On top of a push handle sits a small plastic housing with a sensor and a push button inside. It needs a lid, glued in once the wiring is done.

Datum: the axis of the handle's crossbar, y toward the person pushing, z up.

The housing's mouth is an ellipse, 72 across and 36.4 front to back, centred on the datum. Its ledge is at z = 31. The parts inside end at z = 30.

The housing's rim is cut by two planes. The top one passes through y = −5, z = 44 and falls 4° toward the person. The front one passes through y = −20, z = 36 and falls forward at 52°. The lid must not stand above the rim anywhere, because palms rest there. Expect a palm's pressure, skin oils and wiping. Yearly need: 200.

The lid has to follow two sloping cuts inside an ellipse. In a print that costs nothing, and 200 a year do not repay a mould. So it is PA12, tumbled smooth for the hand and painted.

The outline is 71.6 × 36, which leaves 0.2 all round for glue and paint. Top and front follow the rim's two planes but lie 0.4 below them, so the housing's edge takes the knocks and no sharp step meets the palm.

The underside is hollowed 7 deep, which saves powder. The ring that remains is 2.5 to 2.8 thick, stands on the ledge and carries the palm's pressure straight down. Over the hollow the roof is 3 to 6 thick, measured upright, and thinnest under the front slope.

The model, in CadQuery:

```python
"""Head cap."""

import math
import cadquery as cq

HEAD = (39, 20)
HEAD_FOOT = 26
HEAD_TOP = 44


def sin(degrees):
    return math.sin(math.radians(degrees))


def cos(degrees):
    return math.cos(math.radians(degrees))


def head_cuts(drop):
    """The head's top falls toward the handler, and its front is bevelled."""
    planes = [
        cq.Plane((0, -5, HEAD_TOP), (1, 0, 0), (0, sin(4), cos(4))),
        cq.Plane((0, -HEAD[1], HEAD_TOP - 8), (1, 0, 0), (0, -sin(52), cos(52))),
    ]
    return [cq.Workplane(plane).workplane(offset=-drop).rect(200, 200).extrude(100) for plane in planes]


cap = (
    cq.Workplane("XY")
    .workplane(offset=HEAD_FOOT + 5)
    .ellipse(HEAD[0] - 3.2, HEAD[1] - 2)
    .extrude(HEAD_TOP)
)
for waste in head_cuts(0.4):
    cap = cap.cut(waste)

hollow = (
    cq.Workplane("XY")
    .workplane(offset=HEAD_FOOT + 5)
    .ellipse(HEAD[0] - 6, HEAD[1] - 4.5)
    .extrude(7)
)

result = cap.cut(hollow)
```
